A teaching robot's bench electronics lie on the table as one unit, and this plate holds them together. It carries two plastic trays side by side: with the plate's left front corner as datum, the breadboard tray covers x = 13 to 71 and y = 11 to 103 mm, with screws at x = 24 and 60, y = 29.5 and 89.5; the controller's tray covers x = 89 to 147 and y = 14 to 90, with screws at x = 117.7, y = 32 and 76. The 2.5 mm countersunk wood screws reach 5.1 mm below the trays and mustn't scratch the table. The only loads are plugging in wires and being carried about; the room is dry. 20 a year, as cheaply as possible.

A flat sheet is all this needs, so the choice is about screws and price. MDF takes wood screws directly, is cheap, and can be cut by laser to any outline without a tool. At 6 mm it holds the full 5.1 mm of screw, and the tips end 0.9 mm above the table.

The outline is 157 x 103 mm with 2 mm corners. It surrounds both trays, ends flush with the back of the breadboard's, and leaves about 10 mm on the right to hold it by.

Six pilot holes of 1.9 mm are drilled through. They place the trays without measuring and keep the board from splitting round the screws. Paint seals the surface and covers the browned edges that the laser leaves.

CAD program (CadQuery, mm):

```python
"""Board plate. Its left front corner, the datum for the trays, is at x = 18, y = -162 here; its underside is at z = 0."""

import cadquery as cq

PILOT = {2.2: 1.7, 2.5: 1.9, 2.9: 2.3, 3: 2.3}  # for screws that cut their own thread
PLATE_X, PLATE_Y, PLATE_T, PLATE_R = (18, 175), (-162, -59), 6, 2
BREAD_AT = (60, -102.5)
TRAY_FLOOR = 3
TRAY_SCREWS = [(x, y) for x in (-18, 18) for y in (-30, 30)]
UNO_AT = (109, -74)
HOLDER_SCREWS = [(12, 26.7), (56, 26.7)]
BREAD = cq.Location((*BREAD_AT, PLATE_T + TRAY_FLOOR))
HOLDER = cq.Location((*UNO_AT, PLATE_T), (0, 0, -90))


def at(place, *point):
    """A point of a placed frame, in the frame around it."""
    return (place * cq.Location(point)).toTuple()[0]


def plate_screws():
    return [at(BREAD, x, y, 0) for x, y in TRAY_SCREWS] + [at(HOLDER, x, y, TRAY_FLOOR) for x, y in HOLDER_SCREWS]


plate = (
    cq.Workplane("XY", origin=(sum(PLATE_X) / 2, sum(PLATE_Y) / 2, 0))
    .rect(PLATE_X[1] - PLATE_X[0], PLATE_Y[1] - PLATE_Y[0])
    .extrude(PLATE_T)
    .edges("|Z")
    .fillet(PLATE_R)
    .copyWorkplane(cq.Workplane("XY", origin=(0, 0, PLATE_T)))
    .pushPoints([(x, y) for x, y, _ in plate_screws()])
    .hole(PILOT[2.5])
)

result = plate
```
